Design the pinion on the servo motor that swings a welding arm about its waist. All heights are from the motor's mounting face.
- Motor shaft: 19 mm diameter, 35 mm long. Its key is 6 mm wide, stands 2.3 mm above the shaft and runs from 9 to 32 mm. A pilot on the motor is 3 mm high.
- Mating wheel: 84 teeth, module 1.5, 20° pressure angle, 81 mm between axes, teeth from 24 to 38 mm.
- The ratio is 3.5 to 1.
- The pinion goes in with the motor through a 43 mm bore, 39 mm deep.
- Torque 3.2 N m, peak 9.5 N m, reversing all day at up to 3,300 rpm in grease.
- It must not creep along the shaft.
- 200 a year are needed.

The ratio gives 24 teeth: 36 mm pitch diameter and 39 mm over the tips, which passes the 43 mm bore with 2 mm all round.

Peak tooth force is 9.5 / 0.018 = 530 N, about 87 MPa in bending over the 12 mm that mesh. Wear decides the steel, since each tooth here works 3.5 times as often as one on the wheel. It is 16MnCr5, turned, hobbed, broached and case-hardened, with the bore ground last so that the teeth run true.

The teeth stand from 22 to 36 mm. Below them a plain hub reaches down to 4 mm, just clear of the pilot. The hub is 31 mm across, less than the 32.25 mm root circle, so the hob can run out over it. It also has room for an M5 set screw, a quarter turn from the keyway, which stops the creep. The keyway leaves over 3.5 mm of steel under the tooth roots.

CAD program (build123d, mm):

```python
"""Waist pinion."""

import math
from collections import namedtuple
from build123d import *

COARSE = {3: 0.5, 4: 0.7, 5: 0.8, 6: 1, 8: 1.25, 10: 1.5, 12: 1.75, 16: 2}  # ISO 261 pitch
ZERO_KEY = 6  # an axis stands at zero when a ground flat key this thick stands in the notches on both sides of its joint
Servo = namedtuple("Servo", "side flange pilot pilot_h pcd screw shaft shaft_l key rotor stator brake encoder watts torque grams")
SERVOS = {
    130: Servo(130, 13, 110, 6, 145, 8, 22, 55, 6, 62, 105, 145, 178, 1500, 7.16, 8000),
    "80H": Servo(80, 9, 70, 3, 90, 6, 19, 35, 6, 48, 88, 116, 138, 1000, 3.18, 3900),  # high inertia, for the waist
    80: Servo(80, 9, 70, 3, 90, 6, 19, 35, 6, 38, 72, 100, 122, 750, 2.39, 3200),
    60: Servo(60, 7, 50, 3, 70, 5, 14, 30, 5, 29, 62, 92, 114, 200, 0.64, 1400),
    40: Servo(40, 5, 30, 2.5, 46, 4, 8, 25, 0, 19, 56, 88, 108, 100, 0.32, 650),
}
KEY_RISE = 2.3  # the motor's key above its shaft
Cycloid = namedtuple("Cycloid", "kind ratio rated peak flange flange_t body below top pcd count screw out out_z out_pcd out_count out_screw motor motor_z grams")
WAIST_RV = Cycloid("hollow size 50", 33, 490, 1225, 250, 20, 205, 25, 36, 230, 8, 10, 192, 47, 160, 6, 12, "80H", None, 16000)
MODULE, BACKLASH = 1.5, 0.1
WAIST_TEETH = (84, 24)
STOCK = 3
X, Y, Z = Vector(1, 0, 0), Vector(0, 1, 0), Vector(0, 0, 1)
MIDDLE = [(0, 0)]


def facing(origin, normal, x_dir=None):
    """The plane through origin that looks along normal."""
    return Plane(origin, x_dir or (Y if abs(normal.X) > 0.5 else X), normal)


def spun(profile, at=Plane.XY):
    """A solid of revolution about the plane's normal, from (radius, height) corners; a third number rounds that corner."""
    face = Face(Wire.make_polygon([(p[0], 0, p[1]) for p in profile]))
    for r, z, radius in (p for p in profile if len(p) > 2):
        face = face.fillet_2d(radius, [min(face.vertices(), key=lambda v: math.hypot(v.X - r, v.Z - z))])
    return Solid.revolve(face, 360, Axis.Z).moved(at.location)


def rounded_face(w, h, r, z=0.0):
    face = Face.make_rect(w, h)
    return face.fillet_2d(r, face.vertices()).moved(Pos(0, 0, z))


def block(w, h, r, z0, z1, at=Plane.XY, slope=0.0):
    """A block with round corners that narrows from z0 to z1 by slope."""
    if not slope:
        return Solid.extrude(rounded_face(w, h, r, z0), Z * (z1 - z0)).moved(at.location)
    less = slope * abs(z1 - z0)
    return Solid.make_loft([rounded_face(w, h, r, z0).outer_wire(), rounded_face(w - 2 * less, h - 2 * less, r - less, z1).outer_wire()], True).moved(at.location)


Bore = namedtuple("Bore", "at d depth above cored fit points", defaults=(STOCK + 1, 0, False, MIDDLE))
Pocket = namedtuple("Pocket", "at w h r depth above", defaults=(STOCK + 1,))
Holes = namedtuple("Holes", "at points d depth tapped through reamed drilled tip", defaults=(False, True, False, 0, 140))
Notch = namedtuple("Notch", "at length depth above", defaults=(STOCK + 1,))  # for the zero key: from the plane's origin out along its x
LEAD_IN = 0.4


def tapped(at, points, d, depth, through=False):
    return Holes(at, points, d, depth, True, through)


def drill_size(cut):
    return round(cut.d - COARSE[cut.d] + 0.01, 1) if cut.tapped else round(cut.d - (0.2 if cut.d < 13 else 0.5), 1) if cut.reamed else cut.d


def drilled_depth(cut):
    return cut.depth if cut.through else cut.drilled or cut.depth + (3 * COARSE[cut.d] if cut.tapped else 1)


def cutters(*cuts):
    """The room that machined features take."""
    out = []
    for cut in cuts:
        if isinstance(cut, Pocket):
            out.append(block(cut.w, cut.h, cut.r, -cut.depth, cut.above, cut.at))
            continue
        if isinstance(cut, Notch):
            with BuildSketch(cut.at.offset(-cut.depth), mode=Mode.PRIVATE) as slot:
                SlotCenterPoint((cut.length / 2, 0), (0, 0), ZERO_KEY)
            out.append(Solid.extrude(slot.sketch.face(), cut.at.z_dir * (cut.depth + cut.above)))
            continue
        r = cut.d / 2
        if isinstance(cut, Bore):
            mouth = [(r, -LEAD_IN), (r + LEAD_IN, 0)] if cut.fit else [(r, cut.above)]
            profile = [(0, -cut.depth), (r, -cut.depth), *mouth, (0, mouth[-1][1])]
        elif cut.through:
            profile = [(0, -cut.depth), (r, -cut.depth), (r, 0), (0, 0)]
        else:
            core, deep = drill_size(cut) / 2, drilled_depth(cut)
            profile = [(0, -deep - core / math.tan(math.radians(cut.tip / 2))), (core, -deep), (core, -cut.depth), (r, -cut.depth), (r, 0), (0, 0)]
        tool = spun(profile)
        out += [tool.moved(cut.at.location * Pos(x, y)) for x, y in cut.points]
    return out


def involute_half(teeth, radius, thinned=BACKLASH):
    """Half the angle that a tooth takes at that radius."""
    pressure = math.radians(20)
    at = math.acos(min(1, MODULE * teeth / 2 * math.cos(pressure) / radius))
    return (math.pi / 2 - thinned / MODULE) / teeth + math.tan(pressure) - pressure - math.tan(at) + at


def tip_radius(teeth):
    return MODULE * (teeth / 2 + 1)


def tooth_gaps(teeth, z0, z1):
    """All that the hob takes out of the blank; a tooth stands on +x."""
    root, top = MODULE * (teeth / 2 - 1.25), tip_radius(teeth) + 0.2
    radii = [root + 0.3 + (top - root - 0.3) * k / 5 for k in range(6)]

    def spot(r, angle):
        return Vector(r * math.cos(angle), r * math.sin(angle), z0)

    pitch, foot = 2 * math.pi / teeth, involute_half(teeth, radii[0]) + 0.25 / root
    near, far = [spot(r, involute_half(teeth, r)) for r in radii], [spot(r, pitch - involute_half(teeth, r)) for r in radii]
    floor = [near[0], spot(root, foot), spot(root, pitch - foot), far[0]]
    outline = Wire([Edge.make_spline(near), Edge.make_line(near[-1], far[-1]), Edge.make_spline(far), *Wire.make_polygon(floor, close=False).edges()])
    gap = Solid.extrude(Face(outline), Z * (z1 - z0))
    return [gap.moved(Rot(0, 0, 360 * k / teeth)) for k in range(teeth)]


Pinion = namedtuple("Pinion", "teeth motor hub start teeth_from end")  # heights from the motor's face
WAIST_PINION = Pinion(WAIST_TEETH[1], WAIST_RV.motor, 31, 4, 22, 36)
KEYWAY = KEY_RISE + 0.3


def pinion_profile(p):
    bore, tip = SERVOS[p.motor].shaft / 2, tip_radius(p.teeth)
    return [(bore + 0.5, p.start), (p.hub / 2, p.start), (p.hub / 2, p.teeth_from), (tip, p.teeth_from), (tip, p.end), (bore, p.end), (bore, p.start + 0.5)]


def key_bar(servo, rise, z0, z1, play=0.0):
    reach = servo.shaft / 2 + rise
    return Solid.make_box(reach, servo.key - play, z1 - z0, Plane((0, (play - servo.key) / 2, z0)))


def set_screw_seat(p, radius):
    return facing((0, radius, (p.start + p.teeth_from) / 2), Y)


def pinion_cuts(p):
    return [tapped(set_screw_seat(p, p.hub / 2), MIDDLE, 5, (p.hub - SERVOS[p.motor].shaft) / 2 + 1, True)]


p = WAIST_PINION

with BuildPart() as gear:
    add(spun(pinion_profile(p)))
    add(tooth_gaps(p.teeth, p.teeth_from, p.end), mode=Mode.SUBTRACT)
    add(key_bar(SERVOS[p.motor], KEYWAY, p.start, p.end), mode=Mode.SUBTRACT)  # keyway, 0.3 deeper than the key stands
    add(cutters(*pinion_cuts(p)), mode=Mode.SUBTRACT)

result = gear.part
```
